This is the outer cover of a lift tower on a laboratory instrument: back and both sides, 60 mm wide, from the floor plate at zero up to 408 mm. Inside, a 44 mm wide spine stands against the back, with M3 threads 14 mm either side of centre at 44 and 284 mm and an M4 thread for a line clip 10 mm to the right at 114 mm. A flat front panel closes the tower 71 mm ahead of the back's outer face. A 56.8 mm long bar fixed under the deck, 5.5 mm behind that panel at 124 mm height, has an M3 thread in each end and braces the tower with about 10 N. A 6 mm thick, 30 mm high tongue passes through the right wall, centred 53.5 mm ahead of the back, and travels from 199 to 379 mm. The cap has 2 mm ears, 21 mm long and 14 mm deep, flush in the top front corners. Expect chemical splashes and frequent wiping; 100 a year.

The spine carries the lift, so the shell only has to cover it and brace it to the deck. A channel folded from 1.5 mm DC01 steel does both with two bends, and leaves 57 mm inside for the 56.8 mm bar. At 100 a year, laser and brake need no tooling.

The tongue's slot is 8 mm wide and 188 mm long. That gives 1 mm on each face of the tongue and 4 mm beyond each end of its travel. It is cut in the right wall only, so the left wall stays closed. A strip 13.5 mm wide remains between the slot and the front edge.

The top front corners are notched 21.5 x 14.5 mm, which leaves 0.5 mm round the cap's ears. Long edges are broken 0.3 mm on both faces, for hands. The blank is brushed before bending, and powder coating then protects the steel from splashes.

The part in build123d (millimetres):

```python
"""Tower shell. The brief's zero height, the top of the floor plate, is at z = 16 here; the back's outer face is at y = 300, and the front looks toward -y."""

import math
from build123d import *

RIGHT = (1, 0, 0)
BACK = (0, 1, 0)
HANG = (Align.CENTER, Align.CENTER, Align.MAX)
CLEAR = {3: 3.4, 4: 4.5, 5: 5.5}
SHEET = 1.5
BEND_R = 1.5
RELIEF_EDGE = 5
EDGE = 0.3  # the break of cut edges that a hand meets
FOOT_H = 10
FLOOR_T = 6
DECK_Z = 146
FLOOR_TOP = FOOT_H + FLOOR_T
TOWER_W, TOWER_FRONT, TOWER_BACK, TOWER_TOP, FRONT_T = 60, 225, 300, 427, 4
NECK_Y = TOWER_FRONT + FRONT_T
CAP_T = 3
EAR_L = 21
EAR_H = 14
SHELL_TOP = TOWER_TOP - CAP_T
SPINE_T = 10
SPINE_Y = TOWER_BACK - SHEET - SPINE_T
SHELL_SCREWS = [(x, z) for z in (60, 300) for x in (-14, 14)]
TIE_W = 10
TIE_H = 12
TIE_Y, TIE_Z = NECK_Y + 0.5 + TIE_W / 2, DECK_Z - TIE_H / 2
SLIDE_H = 30
LIFT_RANGE = (-92, 58)
CARRIAGE_Z = 322
CARRIAGE_H = 13
NUT_BLOCK_D = 26
TONGUE_T = 6
NUT_BLOCK_BACK = SPINE_Y - CARRIAGE_H
TONGUE_Y = NUT_BLOCK_BACK - NUT_BLOCK_D - TONGUE_T
TOWER_CLIP_X = 10
TOWER_CLIP_Z = 130
SEAM = 0.5


def upright(points, y):
    return [(x, y, z) for x, z in points]


def facing(way, point, x=None):
    """A place whose z axis points this way."""
    return Plane(origin=point, x_dir=x, z_dir=way).location


def block(x0, x1, y0, y1, z0, z1, mode=Mode.ADD):
    with Locations(((x0 + x1) / 2, (y0 + y1) / 2, (z0 + z1) / 2)):
        Box(abs(x1 - x0), abs(y1 - y0), abs(z1 - z0), mode=mode)


def holes(way, points, d, depth, sink=0):
    """Holes in a face that looks this way; sink is the diameter of a countersink or lead-in."""
    with Locations(*[facing(way, p) for p in points]):
        Cylinder(d / 2, depth, align=HANG, mode=Mode.SUBTRACT)
        if sink:
            Cone(d / 2, sink / 2, (sink - d) / 2, align=HANG, mode=Mode.SUBTRACT)


def break_edges(part, edge):
    """Breaks the outline and the slot of the sheet on both faces. Its round holes and the short arcs at the ends of the bends stay square."""
    skins = [f for f in part.faces() if 2 * f.area > SHEET * sum(e.length for e in f.edges())]
    rims = [e for f in skins for wire in f.wires() if len(wire.edges()) > 1 for e in wire.edges()]
    if edge:
        chamfer([e for e in rims if e.length > RELIEF_EDGE and sum(map(e.is_same, rims)) == 1], edge)


def channel(plane, u0, u1, web, lip):
    """The section of a sheet with two flanges: from u0 to u1, its web's outer face at web, its edges at lip."""
    way = math.copysign(1, lip - web)
    with BuildSketch(plane) as section:
        for inset, mode in ((0, Mode.ADD), (SHEET, Mode.SUBTRACT)):
            with Locations(((u0 + u1) / 2, lip + way * 10)):
                RectangleRounded(u1 - u0 - 2 * inset, 2 * (abs(lip - web) + 10 - inset), BEND_R + SHEET - inset, mode=mode)
        with Locations(((u0 + u1) / 2, (web + lip) / 2)):
            Rectangle(u1 - u0 + 2, abs(lip - web), mode=Mode.INTERSECT)
    return section.sketch


edge = EDGE

w = TOWER_W / 2
low, high = (CARRIAGE_Z + end + way * (SLIDE_H / 2 + 4) for end, way in zip(LIFT_RANGE, (-1, 1)))
with BuildPart() as p:
    extrude(channel(Plane.XY.offset(FLOOR_TOP), -w, w, TOWER_BACK, NECK_Y), SHELL_TOP - FLOOR_TOP)
    block(-w, w, NECK_Y, NECK_Y + EAR_L + SEAM, SHELL_TOP - EAR_H - SEAM, SHELL_TOP, Mode.SUBTRACT)
    with BuildSketch(Plane.YZ):  # the tongue's slot
        with Locations((TONGUE_Y + TONGUE_T / 2, (low + high) / 2)):
            SlotOverall(high - low, TONGUE_T + 2, rotation=90)
    extrude(amount=w, mode=Mode.SUBTRACT)
    holes(BACK, upright(SHELL_SCREWS, TOWER_BACK), CLEAR[3], SHEET)
    holes(BACK, [(TOWER_CLIP_X, TOWER_BACK, TOWER_CLIP_Z)], CLEAR[4], SHEET)
    holes(RIGHT, [(w, TIE_Y, TIE_Z)], 3.8, TOWER_W)
    break_edges(p.part, edge)

result = p.part
```
